Please design the frame that closes the top end of a 3U CubeSat and carries its four upper feet. Datum: the vertical axis, and the plane where the rails end.

Feet: 8.5 mm square with 1 mm edges, 7 mm above the plane, at the corners of a 100 mm square. They slide in the dispenser and take 3.2 kg at 12 g between them.

Rails: angles of 8.5 x 2 mm below each foot. M2.5 screws come through them 5.25 mm below the plane, 45.5 mm off the middle: from the front at the front corners, from the sides at the rear ones.

Panels: 82.6 mm wide, with M2.5 screws at the same depth, 36.3 mm off the middle. Front and rear panels seat 50 mm from the axis, side panels 47 mm.

Cover: seats on a 1 mm antenna board, and that on the plane, with M2 screws through both at ±25, ±46.5 mm. Pegs soldered through the board reach 38.9 mm off the middle and 0.6 mm below the plane, and must not touch the frame.

Cables need the middle 60 mm square open. The next frame starts 15 mm below. Twelve a year.

Ring and feet are one piece, milled from 6061 and anodised, so no joint lies between foot and frame. Each foot stands on the end of its rail as well as on the ring. It takes 3.2 x 9.81 x 12 / 4 = 94 N, under 2 MPa on its face, whose edges have a 0.4 mm chamfer.

The ring is 10.25 mm deep, which puts the screw line near its middle. The opening is 85 mm square, well over what the cables need, and clears the antenna board's pegs by 3.6 mm. That leaves only 4.5 mm of wall at the sides, and a panel thread is drilled 4.9 mm deep. So I give the opening 16 mm corners: at the screws, 36.3 mm off the middle, the wall is then 7.8 mm thick. The same corners fill out the metal behind the rail screws.

The outer corners are stepped 2 mm to lie inside the rails, with round reliefs for the rails' edges.

The model, in CadQuery:

```python
"""Top frame."""

import cadquery as cq

BODY, LENGTH, RAIL, FOOT, EDGE_R = 100, 340.5, 8.5, 7, 1
LEG = 2  # the rails are angles
HALF = BODY / 2
CORE, RAIL_IN, END_H = HALF - LEG, HALF - RAIL, LENGTH / 2 - FOOT
RAIL_SCREW_AT = 45.5
END_SCREW_H = 158
PAD_RAMP = 2.6
CORNER_R, RELIEF_AT = 3.3, (42.8, 50.95)  # inside corners, and the relief for a rail's edge
END_DEEP, END_OPENING, END_OPENING_R, FOOT_CHAMFER = 10.25, 85, 16, 0.4
LID_SCREW = (25, 46.5)
PANEL_W = 82.6
END_SCREW_AT = 36.3
SIDE_X = 47  # the side panels' inner face
PITCH = {2: 0.4, 2.5: 0.45}
RAIL_TAP = 5
PANEL_TAP = 4.1
LID_TAP = 4.6
SIGNS = (1, -1)


def tap_drill(d):
    return round(d - PITCH[d], 2)


def drill_depth(d, depth):
    """A blind thread is drilled a pitch and three quarters deeper."""
    return depth + 1.75 * PITCH[d]


def cut_taps(body, taps):
    """Tapped holes in the body, each given by its place, direction, diameter and depth."""
    for at, along, d, depth in taps:
        plane = cq.Plane(origin=at, normal=along)
        body = body.cut(cq.Workplane(plane).circle(d / 2).extrude(depth))
        body = body.cut(cq.Workplane(plane).circle(tap_drill(d) / 2).extrude(drill_depth(d, depth)))
    return body


def grid(width, height, at=(0, 0)):
    """The four corners of a rectangle."""
    return [(at[0] + sx * width / 2, at[1] + sy * height / 2) for sx in SIGNS for sy in SIGNS]


LID_SCREW_ATS = grid(2 * LID_SCREW[0], 2 * LID_SCREW[1])


def frame_outline():
    """The outline from above: corners that lie in the rails, and lands for the panels."""
    points = []
    edge = PANEL_W / 2
    corner = [(SIDE_X, edge), (CORE, edge + PAD_RAMP), (CORE, CORE), (RAIL_IN, CORE), (RAIL_IN, HALF)]
    for sx, sy in ((1, -1), (1, 1), (-1, 1), (-1, -1)):
        points += [(sx * x, sy * y) for x, y in corner][::sx * sy]
    return points


def rail_taps(z):
    """The front rails are screwed from the front, the rear ones from the sides."""
    front = [((sx * RAIL_SCREW_AT, -CORE, z), (0, 1, 0), 2.5, RAIL_TAP) for sx in SIGNS]
    rear = [((sx * CORE, RAIL_SCREW_AT, z), (-sx, 0, 0), 2.5, RAIL_TAP) for sx in SIGNS]
    return front + rear


def face_taps(x, z, sy):
    return [((sx * x, sy * HALF, z), (0, -sy, 0), 2.5, PANEL_TAP) for sx in SIGNS]


def side_taps(ys, z):
    return [((sx * SIDE_X, y, z), (-sx, 0, 0), 2.5, PANEL_TAP) for y in ys for sx in SIGNS]


END_Z = END_SCREW_H - END_H
END_PANEL_TAPS = face_taps(END_SCREW_AT, END_Z, -1) + face_taps(END_SCREW_AT, END_Z, 1) + side_taps((-END_SCREW_AT, END_SCREW_AT), END_Z)
LID_TAPS = [((x, y, 0), (0, 0, -1), 2, LID_TAP) for x, y in LID_SCREW_ATS]
TOP_FRAME_TAPS = END_PANEL_TAPS + rail_taps(END_Z)

reliefs = (
    cq.Workplane("XY")
    .pushPoints(grid(2 * RELIEF_AT[0], 2 * RELIEF_AT[1]))
    .circle(CORNER_R)
    .extrude(-END_DEEP)
)
opening = (
    cq.Workplane("XY")
    .rect(END_OPENING, END_OPENING)
    .extrude(-END_DEEP)
    .edges("|Z")
    .fillet(END_OPENING_R)
)
feet = (
    cq.Workplane("XY")
    .rarray(BODY - RAIL, BODY - RAIL, 2, 2)
    .rect(RAIL, RAIL)
    .extrude(FOOT)
    .edges("|Z")
    .fillet(EDGE_R)
    .faces(">Z")
    .edges()
    .chamfer(FOOT_CHAMFER)
)

frame = (
    cq.Workplane("XY")
    .polyline(frame_outline())
    .close()
    .extrude(-END_DEEP)
    .cut(reliefs)
    .cut(opening)
    .union(feet)
)

result = cut_taps(frame, TOP_FRAME_TAPS + LID_TAPS)
```
